- Fixed axle for a slow wheel or roller in a hand tool; users must be able to drive it out with a punch and tap it home again.
- It passes through two iron walls with 8 mm holes, chamfered at 45 degrees: 0.7 mm at the head's seat and 0.5 mm at both walls' inner faces. The far hole runs straight to 30 mm from the head's seat; there a 45 degree countersink opens toward the wall's outer face, 2 mm deep at the wheel and 3.5 mm at the rollers.
- The head's recess is a round-ended slot, 14.3 x 9.5 mm (9 mm longer at the wheel) and as deep as the countersink; the head may stand proud. The pin must not turn.
- Retainer: bought ring DIN 7993 B8, 0.8 mm wire, which has to pass through the 8 mm hole with the pin.
- The wheel or roller has an 8 mm bore, chamfered 0.5 mm at both ends, 18 to 20 mm wide, midway between the walls.
- Load: up to 6 kN across the middle, carried by both walls.
- Three per tool, 15,000 a year; wet and gritty.

Bending sets the diameter. With 6 kN spread over the hub, a 7.95 mm shank sees about 470 MPa, while a case-hardened core of 16MnCr5 should stand about 640. The hard case takes the rubbing of the bore, and 0.05 mm of clearance lets the wheel turn.

At 15,000 a year cold heading pays. The head is trimmed to a round-ended shape, 14 x 9.2 mm, which drops into the slot and can't rotate. It is 4 mm high and slightly domed, and stands 2 mm out of the shallower recess.

The groove is centred 30.6 mm from the head's seat, just inside the countersink. It is 1 mm wide and 6.3 mm in diameter, so its depth of 0.82 mm swallows the whole 0.8 mm wire. The ring can then close into the pin, pass the hole and spring out in the countersink. The shank ends at 33 mm, with a chamfer to start it. Shank and groove are ground, and the pin is blackened.

CAD program (CadQuery, mm):

```python
"""Pin. The head's underside lies on z = 0, and the shank points to +z."""

import cadquery as cq

BREAK = 0.5
BORE = 8
PIN_PLAY = 0.05
HEAD_L = 14
HEAD_W = 9.2
HEAD_H = 4
HEAD_RIM = 2.5
SEAT_Y = 15
GROOVE_D, GROOVE_W = 6.3, 1  # deep enough to take the whole ring, so that the pin is punched out and tapped home
RING_AT, PIN_L = 2 * SEAT_Y + 0.6, 2 * SEAT_Y + 3

# The dome runs from the head's crown to its rim, BREAK beyond the head's end
rise = HEAD_H - HEAD_RIM
dome_r = ((HEAD_L / 2 + BREAK) ** 2 + rise**2) / (2 * rise)
dome = cq.Workplane("XY", origin=(0, 0, dome_r - HEAD_H)).sphere(dome_r)
head = cq.Workplane("XY").slot2D(HEAD_L, HEAD_W).extrude(-2 * HEAD_H).intersect(dome)

shank = (
    cq.Workplane("XY")
    .circle((BORE - PIN_PLAY) / 2)
    .extrude(PIN_L)
    .faces(">Z")
    .edges()
    .chamfer(BREAK)
)

groove_profile = (
    cq.Sketch()
    .push([(BORE / 2, RING_AT)])
    .rect(BORE - GROOVE_D, GROOVE_W)
    .reset()
    .vertices()
    .fillet(GROOVE_W / 5)
)
groove = cq.Workplane("XZ").placeSketch(groove_profile).revolve(360, (0, 0, 0), (0, 1, 0))

pin = (
    head.union(shank)
    .edges(cq.selectors.NearestToPointSelector((0, 0, 0)))  # where the shank meets the head
    .fillet(BREAK)
    .cut(groove)
)

result = pin
```
